Behind a servo motor's rear shield lie its resolver and the ends of its cables. Design the housing round them. z runs from the shield's face; mm.

- Shield: octagon 155 across with corners cut by 38, and a centring rim 135.4 in diameter, 2 high. Four M5 threads on a 157 circle, the first 27 degrees from the cable side.
- The same M5 screws pass through a flat lid and this housing.
- Resolver: 52 across, 16 high.
- Two cables enter one side through M20 and M16 glands, 28 apart. A plate of 54 x 40 lies under them, on four M3 screws 44 x 32 apart.
- Opposite, a screwdriver must reach the terminals through a hole with a 58 x 26 cover on two M3 screws 38 apart.
- The motor's frame is an extrusion with this octagon, a 136 bore and screw ports on the 157 circle, 63 degrees from the cable side.
- 48 a year.

The motor frame's extrusion already has the right outline and bore, so I saw the housing from the same bar of 6063-T6. Turned end for end, its ports move from 63 to 27 degrees, just where the shield's threads are. They are drilled out to 5.5 mm for the long screws.

A length of 45 mm leaves room above the resolver for the cables to bend. The 136 mm bore drops over the shield's rim with 0.3 mm of play all round, and centres the piece.

The wall is 9.5 mm at the flats, enough thread for both glands. They sit at z = 25, clear of resolver and lid. The opposite flat has an 18 mm hole at z = 30, which passes a screwdriver. All M3 threads are 7 mm deep and start from flat faces, so nothing has to be milled.

The part in build123d (millimetres):

```python
"""Large terminal cap. Here z runs from the motor's mounting face, so the shield's face lies at z = 195; the cables enter at +x."""

import math
from collections import namedtuple
from build123d import *

STOCK = 3  # left on cast faces that are machined
LEAD = 0.5  # lead-in chamfer
PITCH = {3: 0.5, 4: 0.7, 5: 0.8, 6: 1, 8: 1.25, 10: 1.5, 12: 1.75, 16: 2, 24: 3}
CLEARANCE = {3: 3.4, 4: 4.5, 5: 5.5, 6: 6.6, 8: 9, 10: 11, 12: 13.5, 16: 17.5}
COUNTERBORE = {3: 6.5, 4: 8, 5: 9.5, 6: 11, 8: 14, 10: 17.5, 12: 20, 16: 26}
Seal = namedtuple("Seal", "bore d width")
Motor = namedtuple("Motor", "width corner length pilot pilot_h pcd screw flange rear shield lid tie tie_pcd tie_angle seal front back front_z stator bored air hub stack coil brake resolver nose torque holds lead")
MOTORS = {
    "Large": Motor(155, 38, 245, 130, 4, 184, 10, 22, 180, 15, 5, 5, 157, 27, Seal(30, 47, 7), "6206", "6204", 9, 146, 10, 104, 44, (28, 128), 11, (112, 35, 24, 5), (52, 16, 12), (28, 58), 26, 35, (3.6, 9)),
    "Medium": Motor(130, 34, 242, 110, 4, 150, 8, 22, 180, 15, 5, 5, 130, 27, Seal(25, 40, 7), "6205", "6204", 10, 115, 4, 70, 36, (38, 128), 10, (92, 35, 24, 5), (52, 16, 12), (24, 53), 13, 20, (2.8, 7)),
    "Small": Motor(80, 22, 172, 60, 3, 92, 5, 12, 125, 10, 5, 4, 76, 25, Seal(17, 30, 7), "6003", "6001", 8, 68, 4, 42, 22, (28, 86), 7, (52, 26, 15, 3), (37, 14, 8), (10, 8), 3, 5, (1.6, 4)),
}
GLANDS, GLAND_Y = {"Cable gland": (16, 19, 10.5), "Power gland": (20, 24, 13.5)}, 14  # thread, across the flats, bore
CAP_PLATES = {"Gland plate": ("+X", (54, 40), [(y, z) for y in (-22, 22) for z in (-16, 16)]), "Terminal cover": ("-X", (58, 26), [(-19, 0), (19, 0)])}  # side of the cap, size, screws


def polar(radius, angle, about=(0, 0)):
    return about[0] + radius * math.cos(math.radians(angle)), about[1] + radius * math.sin(math.radians(angle))


WAYS = {"+X": (1, 0, 0), "-X": (-1, 0, 0), "+Y": (0, 1, 0), "-Y": (0, -1, 0), "+Z": (0, 0, 1), "-Z": (0, 0, -1)}
Holes = namedtuple("Holes", "way spots d depth thread length sink reamed", defaults=(0, 0, None, False))  # way: out of the metal; sink: (diameter, height) above the spot
Seat = namedtuple("Seat", "way at d depth stock hole", defaults=(0, STOCK + 2, 0))  # a round face or bore; stock: above it; hole: what is open already
Flat = namedtuple("Flat", "way at size stock corner", defaults=(STOCK + 2, 10))  # a rectangular face or pocket


def facing(way, at=(0, 0, 0)):
    return Plane(at, x_dir=(0, 1, 0) if "X" in way else (1, 0, 0), z_dir=WAYS[way])


def on(axis, level, points):
    """Points in space from points on a face square to the axis."""
    return [Vector({"X": (level, a, b), "Y": (a, level, b), "Z": (a, b, level)}[axis]) for a, b in points]


def ring(pcd, angles, about=(0, 0)):
    return [polar(pcd / 2, a, about) for a in angles]


def spaced(count, first=0):
    return [first + 360 * k / count for k in range(count)]


def quartered(quarter):
    """A whole outline from the quarter that runs from +x to +y."""
    half = [*quarter, *((-x, y) for x, y in quarter[::-1] if x)]
    return [*half, *((x, -y) for x, y in half[::-1] if y)]


def rounded(points, radius=0):
    """A closed outline; a corner's own radius may follow its two coordinates."""
    corners, edges = [Vector(p[0], p[1]) for p in points], []
    ends = []
    for k, p in enumerate(corners):
        r = points[k][2] if len(points[k]) > 2 else radius
        a, b = (corners[k - 1] - p).normalized(), (corners[(k + 1) % len(corners)] - p).normalized()
        half = math.radians(a.get_angle(b)) / 2
        ends.append((p + a * (r / math.tan(half)), p + (a + b).normalized() * (r / math.sin(half) - r), p + b * (r / math.tan(half))) if r else (p,))
    for this, following in zip(ends, ends[1:] + ends[:1]):
        edges += [Edge.make_three_point_arc(*this)] if len(this) > 1 else []
        edges.append(Edge.make_line(this[-1], following[0]))
    return Wire(edges)


def box_outline(x0, x1, y0, y1):
    return [(x0, y0), (x1, y0), (x1, y1), (x0, y1)]


def level(axis, at):
    """The plane square to an axis, on which points read (y, z), (x, z) or (x, y)."""
    return {"X": Plane.YZ.offset(at), "Y": Plane.XZ.offset(-at), "Z": Plane.XY.offset(at)}[axis]


def prism(axis, start, end, wire):
    return Solid.extrude(level(axis, start) * Face(wire), Vector(WAYS["+" + axis]) * (end - start))


def turned(axis, contour, about=(0, 0)):
    """A solid of revolution from corners (diameter, level) or (diameter, level, radius)."""
    section = Plane.XZ * Face(rounded([(p[0] / 2, *p[1:]) for p in contour]))
    return facing("+" + axis, on(axis, 0, [about])[0]) * Solid.revolve(section, 360, Axis.Z)


def tapped(way, spots, size, length, depth=None, pitch=None):
    pitch = pitch or PITCH[size]
    return Holes(way, spots, round(size - pitch + 0.01, 1), depth or length + 3 * pitch, (size, pitch), length)


def cleared(way, spots, size, depth, sunk=0):
    return Holes(way, spots, CLEARANCE[size], depth, sink=(COUNTERBORE[size], sunk) if sunk else None)


def cutter(cut):
    """What one machined feature takes away, about its own z."""
    if isinstance(cut, Flat):
        return prism("Z", 0, cut.stock, rounded(box_outline(-cut.size[0] / 2, cut.size[0] / 2, -cut.size[1] / 2, cut.size[1] / 2), cut.corner))
    if isinstance(cut, Seat):
        mouth = [(cut.d, -cut.depth), (cut.d, -LEAD), (cut.d + 2 * LEAD, 0)] if cut.depth and not cut.stock else [(cut.d, -cut.depth), (cut.d, cut.stock)]
        return turned("Z", [(0, -cut.depth), *mouth, (0, cut.stock)])
    wide = cut.thread[0] if cut.thread else cut.d
    shank = [(cut.d, -cut.depth), (cut.d, -cut.length), (wide, -cut.length)] if cut.thread and cut.length < cut.depth else [(wide, -cut.depth)]
    head = [(wide, 0), (cut.sink[0], 0), cut.sink] if cut.sink else [(wide, 1)]
    return turned("Z", [(0, -cut.depth), *shank, *head, (0, head[-1][1])])


def machined(cuts):
    """The solids that a table of faces, seats and holes takes away."""
    return [facing(cut.way, at) * cutter(cut) for cut in cuts.values() for at in (cut.spots if isinstance(cut, Holes) else [cut.at])]


def octagon(m):
    half = m.width / 2
    return quartered([(half, half - m.corner), (half - m.corner, half)])


def lid_spots(m):
    """The cap is the same extrusion turned end for end, so the lid's screws have threads of their own and leave brake and resolver fast."""
    return ring(m.tie_pcd, spaced(4, m.tie_angle))


def frame_bore(m):
    return m.stator - m.bored


def resolver_z(m):
    return m.rear + m.shield


def motor_profile(m, start, end, ports):
    """A length of the extrusion from which frame and terminal cap are sawn."""
    with BuildPart() as profile:
        with BuildSketch(Plane.XY.offset(start)):
            Polygon(*octagon(m), align=None)
            Circle(frame_bore(m) / 2, mode=Mode.SUBTRACT)
            with Locations(*ports):
                Circle((m.tie - PITCH[m.tie]) / 2, mode=Mode.SUBTRACT)
        extrude(amount=end - start)
    return profile.part


def gland_z(m):
    return m.length - m.lid - 20


def gland_holes(m):
    """The large motors take two cables through the cap's side, the small ones one through the lid."""
    if m.width < 100:
        return {"Cable gland": tapped("+Z", [Vector(0, 0, m.length)], GLANDS["Cable gland"][0], m.lid + 1, m.lid + 1, 1.5)}
    return {name: tapped("+X", [Vector(m.width / 2, y, gland_z(m))], GLANDS[name][0], 20, 20, 1.5) for name, y in (("Power gland", -GLAND_Y), ("Cable gland", GLAND_Y))}


def plate_seat(m, name):
    way = CAP_PLATES[name][0]
    return facing(way, (WAYS[way][0] * m.width / 2, 0, gland_z(m) + 5 * (way == "-X")))


def terminal_cap_cuts(m):
    cuts = {"lid screws": cleared("+Z", on("Z", m.length - m.lid, lid_spots(m)), m.tie, m.length - m.lid - resolver_z(m) + 1)}
    if m.width > 100:
        cuts |= gland_holes(m) | {name: tapped(way, [plate_seat(m, name).from_local_coords(at) for at in screws], 3, 7) for name, (way, _, screws) in CAP_PLATES.items()}
        cuts["window"] = Holes("-X", [plate_seat(m, "Terminal cover").origin], 18, 13)
    return cuts


size = "Large"

m = MOTORS[size]
with BuildPart() as cap:
    add(motor_profile(m, resolver_z(m), m.length - m.lid, lid_spots(m)))
    add(machined(terminal_cap_cuts(m)), mode=Mode.SUBTRACT)

result = cap.part
```
